- Covers a hose-return device on top of a robot's forearm against chips and knocks. It needn't be airtight.
- x runs along the arm, with the hoses' end at negative x. Heights are from the floor plate's top.
- Floor plate: sides at y = ±214 as far back as x = 183, then slanting in to the rear edge at x = 326, which is 192 wide. On the +y side an ear, level with the plate, runs out to y = 264 from x = −355 forward.
- Three posts carry the lid at height 123: at (−305, 0) and (305, ±85). They are 16 mm aluminium rods, welded to its underside, and an M8 screw from below the floor plate holds each.
- The device inside is 120 high.
- Two hoses leave at the front, at y = −150 and 165. Their fittings are 98 high and reach forward to x = −405.
- The hoses move, so nothing may touch them. The one at y = 165 slides through a trumpet of bore 80, its axis at height 50, which widens over its last 18 mm to 90 at the mouth, x = −399.
- The arm swings fast; weight counts.
- 30 a year.

Thirty a year pays for no tool, so this is a laser-cut, folded sheet. In 2 mm 5052 aluminium it weighs about 2.9 kg; steel would be over 8, and this alloy folds without cracking.

The top is welded to the posts, 3 mm over the device, and their screws hold it on when the arm swings. Five skirts follow the floor's outline about 7 mm outside it, save at the ear, and stop 1 mm above its top face, so they clear the ear and the lid drops on without rubbing.

The front has to stay open for the hoses, yet chips fall there. Instead of a skirt it gets a brow that slopes out to 50 mm ahead of the lid's front edge and down 16. It roofs the fittings, which end 33 mm ahead of that edge, and passes clear above them. The side skirts run on under the brow as cheeks, so chips can't blow in from the side.

The sliding hose sets how far the brow may drop. Pulled up against its trumpet's flare, the hose's top stands 95 high at the mouth and 101 at the brow's edge, whose underside is at 107, so the edge passes 6 mm over it. A brow that dropped 34 would have its underside at 89, and the sheet's edge would chafe the hose. The cheeks' front top corners are 20 below the lid's top, 2 mm lower than the brow's edge.

The part in FreeCAD (millimetres):

```python
"""Box lid. z = 0 is its top face, 125 above the floor plate's top."""

import math

import FreeCAD as App
import Part
from FreeCAD import Vector

SIDES = (-1, 1)

BOX_SHEET = 2
BOX_FRONT = -372
BOX_HALF = 218
BOX_PLAN = [(BOX_FRONT, -BOX_HALF), (185, -BOX_HALF), (330, -98), (330, 98), (185, BOX_HALF), (BOX_FRONT, BOX_HALF)]
BOX_SKIRT = 124


def outline(points):
    """Face of a polygon in XY; a third number rounds that corner."""
    corners = [Vector(p[0], p[1], 0) for p in points]
    ends, arcs = [], []
    for i, p in enumerate(points):
        corner = corners[i]
        radius = p[2] if len(p) > 2 else 0
        if not radius:
            ends.append((corner, corner))
            arcs.append(None)
            continue
        back = (corners[i - 1] - corner).normalize()
        ahead = (corners[(i + 1) % len(corners)] - corner).normalize()
        half = back.getAngle(ahead) / 2
        start = corner + back * (radius / math.tan(half))
        end = corner + ahead * (radius / math.tan(half))
        middle = corner + (back + ahead).normalize() * (radius / math.sin(half) - radius)
        ends.append((start, end))
        arcs.append(Part.Arc(start, middle, end).toShape())
    edges = []
    for i, arc in enumerate(arcs):
        edges.append(Part.LineSegment(ends[i - 1][1], ends[i][0]).toShape())
        if arc:
            edges.append(arc)
    return Part.Face(Part.Wire(edges))


def pad(points, z0, z1, place=App.Placement()):
    face = outline(points).translated(Vector(0, 0, z0))
    return face.extrude(Vector(0, 0, z1 - z0)).transformed(place.toMatrix())


def folded(path, thickness, radius):
    """Section of a bent strip: the metal lies to the left of the path; radius is inside each bend."""
    points, near, far = [Vector(p[0], p[1], 0) for p in path], [], []
    ways = [(b - a).normalize() for a, b in zip(points, points[1:])]
    for p, a, b in zip(points, [ways[0], *ways], [*ways, ways[-1]]):
        turn = a.cross(b).z
        q = p + Vector(-a.y - b.y, a.x + b.x, 0) * (thickness / (1 + a.dot(b)))
        radii = (0, 0) if abs(turn) < 1e-6 else (radius + thickness, radius) if turn > 0 else (radius, radius + thickness)
        near.append((p.x, p.y, radii[0]))
        far.append((q.x, q.y, radii[1]))
    return near + far[::-1]


bend, plan = 2 * BOX_SHEET, [Vector(x, y, 0) for x, y in BOX_PLAN]
lid = pad(BOX_PLAN, -BOX_SHEET, 0)
parts = []
for a, b in zip(plan, plan[1:] + plan[:1]):
    along, front = (b - a).normalize(), a.x == b.x == BOX_FRONT
    edge = App.Placement(a, App.Rotation(Vector(along.y, -along.x, 0), Vector(0, 0, 1), along * -1, "ZXY"))
    skirt = [(50, -16), (bend, 0), (-1, 0)] if front else [(bend + 1, -BOX_SKIRT), (bend + 1, 0), (-1, 0)]  # the front's brow clears the sliding hose
    parts.append(pad(folded(skirt, BOX_SHEET, BOX_SHEET), 1 - (b - a).Length, -1, edge))
for side in SIDES:  # the side skirts run on under the brow
    cheek = [(BOX_FRONT + 2, -8), (BOX_FRONT - 8, -8), (BOX_FRONT - 50, -20), (BOX_FRONT - 50, -BOX_SKIRT), (BOX_FRONT + 2, -BOX_SKIRT)]
    upright = App.Placement(Vector(0, -side * (BOX_HALF + bend), 0), App.Rotation(Vector(1, 0, 0), 90))
    parts.append(pad(cheek, -BOX_SHEET / 2, BOX_SHEET / 2, upright))

result = lid.multiFuse(parts).removeSplitter()
Part.show(result)
```
